This block stands on a sealed crawler's lid and carries the rear pivots of its camera lift. Datum: lift shaft axis, middle plane, lid top.

- Shaft: 15 mm, 14 above the lid. Each side has a bush 15 x 21 x 15 and two seals 15 x 25 x 6.
- Worm wheel on the shaft: 64 across, hub 15.6 long; it dips through the lid.
- Upper pivots: M8 pins, 30 behind, 42 up. Arm bushes start at ±37.
- Roof over the arms: underside 13 above the upper pivots, swinging 56 degrees with them.
- Gas spring eye: M6 shoulder screw, 68 ahead, 10 up, seat at 20.5 to one side; 100 N.
- Four M5 screws from below at ±16, ±21.5.
- Seal cord in the lid: 52 ahead to 37 behind, ±32.
- Camera lead: up through the lid 43 ahead, 20 to the other side; out forwards by an M16 x 1.5 socket.
- 30 N m peak; 10 m of water. 200 yearly.

Water must not follow the shaft, the wheel or the lead into the body, so one solid block encloses them and seals on its flat underside. It is milled from 6061. The shaft's bore goes through in one set-up, which keeps the two bushes in line.

The block is 73.8 mm wide, 0.1 mm short of the arm bushes on each side. A 16 mm slot from below takes the wheel with 0.2 mm beside its hub and leaves 6 mm of metal above. The rear top corner is rounded to 10.9 mm about the upper pivot, so the roof swings past with 2 mm to spare.

The lead rises in a blind 12 mm hole that meets the socket's thread inside the block. A 12 mm thick lug in front takes the gas spring's screw.

The low shaft has its price: only 1.5 mm remains under the seal seats.

The model, in CadQuery:

```python
"""Lift base, in the crawler's frame: x runs to the tail and z up. The lift shaft's axis is at x = 140, z = 66, and the lid's top at z = 52."""

import math
import cadquery as cq

FORE = (-1, 0, 0)
AFT = (1, 0, 0)
UP = (0, 0, 1)
SIDES = (-1, 1)
PITCH = {5: 0.8, 8: 1.25, 16: 1.5}
LEAD_IN = 0.4
TUB_Z = 47
LID_T = 5
LID_TOP = TUB_Z + LID_T
SEAL_15 = (15, 25, 6)
LOW_PIVOT, TOP_PIVOT = (140, 66), (170, 94)
PIN_THREAD = 11
BASE_Y, BASE_FRONT, BASE_TOP, BASE_NOSE = 36.9, 84, 105, 78
LUG_Y0 = -20.5
LUG_Y1 = -8.5
LUG_R = 9
GAS_LOW = (72, 62)
WORM_M = 1.5
WORM_WHEEL_Z = 40
SHAFT_BUSH = (15, 21, 15)
WHEEL_SLOT_Y = 8
LIFT_SEAL_Y = BASE_Y - SEAL_15[2] - 0.5
BASE_SCREWS = [(x, s * 21.5) for x in (124, 156) for s in SIDES]
LEAD_X = 97
LEAD_Y = 20
LEAD_Z = 65
LEAD_SOCKET_Y = 25
LEAD_SOCKET = (16, 10, 20, 4)


def core(thread):
    return round(thread - PITCH[thread] + 0.01, 1)


def pilot(thread, depth):
    return round(depth + 1.5 * PITCH[thread] + 0.2, 1)


def tapped(point, way, thread, depth):
    """A blind tapped hole that runs along way, with the tap drill's room under the thread."""
    drill, deep = core(thread), pilot(thread, depth)
    tip = deep + drill / 2 / math.tan(math.radians(70))
    tool = (
        cq.Workplane("XZ")
        .polyline([(0, 0), (thread / 2, 0), (thread / 2, depth), (drill / 2, depth), (drill / 2, deep), (0, tip)])
        .close()
        .revolve(360, (0, 0, 0), (0, 1, 0))
    )
    return tool.val().moved(cq.Plane(origin=point, normal=way).location)


rear = TOP_PIVOT[0] + BASE_TOP - TOP_PIVOT[1]
part = (
    cq.Workplane("XZ")
    .polyline([(BASE_FRONT, LID_TOP), (rear, LID_TOP), (rear, BASE_TOP), (BASE_FRONT + 20, BASE_TOP), (BASE_FRONT, BASE_NOSE)])
    .close()
    .extrude(BASE_Y, both=True)
    .edges(cq.selectors.BoxSelector((BASE_FRONT - 1, -1, BASE_NOSE - 1), (BASE_FRONT + 21, 1, BASE_TOP + 1)))
    .fillet(6)
    .edges(">X and >Z")
    .fillet(10.9)
)

# The lift shaft's bore, with a seal's seat at each end
part = part.cut(
    cq.Workplane("XZ", origin=(LOW_PIVOT[0], 0, LOW_PIVOT[1])).circle(SHAFT_BUSH[1] / 2).extrude(BASE_Y, both=True)
)
for s in SIDES:
    part = part.cut(
        cq.Workplane("XZ", origin=(LOW_PIVOT[0], s * BASE_Y, LOW_PIVOT[1]))
        .circle(SEAL_15[1] / 2)
        .extrude(s * (BASE_Y - LIFT_SEAL_Y + SEAL_15[2]))
    )
part = (
    part.faces("<Y or >Y")
    .edges("%CIRCLE")
    .filter(lambda e: e.radius() > SEAL_15[1] / 2 - 0.1)
    .chamfer(LEAD_IN)
)

# The gas spring's lug
lug = cq.Workplane("XY", origin=(GAS_LOW[0] - LUG_R, LUG_Y0, LID_TOP)).box(
    BASE_FRONT - GAS_LOW[0] + LUG_R, LUG_Y1 - LUG_Y0, GAS_LOW[1] + LUG_R - LID_TOP, centered=False
)
lug = lug.cut(
    cq.Workplane("XZ", origin=(GAS_LOW[0], LUG_Y1, GAS_LOW[1])).circle(6 / 2).extrude(LUG_Y1 - LUG_Y0)  # M6
)
part = part.union(lug)

# The worm wheel's slot
reach = WORM_M * (WORM_WHEEL_Z / 2 + 2)
part = part.cut(
    cq.Workplane("XY", origin=(LOW_PIVOT[0], 0, LID_TOP))
    .rect(2 * reach, 2 * WHEEL_SLOT_Y)
    .extrude(LOW_PIVOT[1] + reach - LID_TOP)
    .edges("|Z")
    .fillet(6)
)

for s in SIDES:
    part = part.cut(tapped((TOP_PIVOT[0], s * BASE_Y, TOP_PIVOT[1]), (0, -s, 0), 8, PIN_THREAD + 2.5))
for x, y in BASE_SCREWS:
    part = part.cut(tapped((x, y, LID_TOP), UP, 5, 8))

# The lead's way in
part = part.cut(
    cq.Workplane("XY", origin=(LEAD_X, LEAD_Y, LID_TOP)).circle(12 / 2).extrude(LEAD_Z + 7 - LID_TOP)
)
part = part.cut(
    tapped((BASE_FRONT, LEAD_SOCKET_Y, LEAD_Z), AFT, LEAD_SOCKET[0], LEAD_SOCKET[1] + 2.5)  # M16 x 1.5 for the M12 socket
)

result = part
```
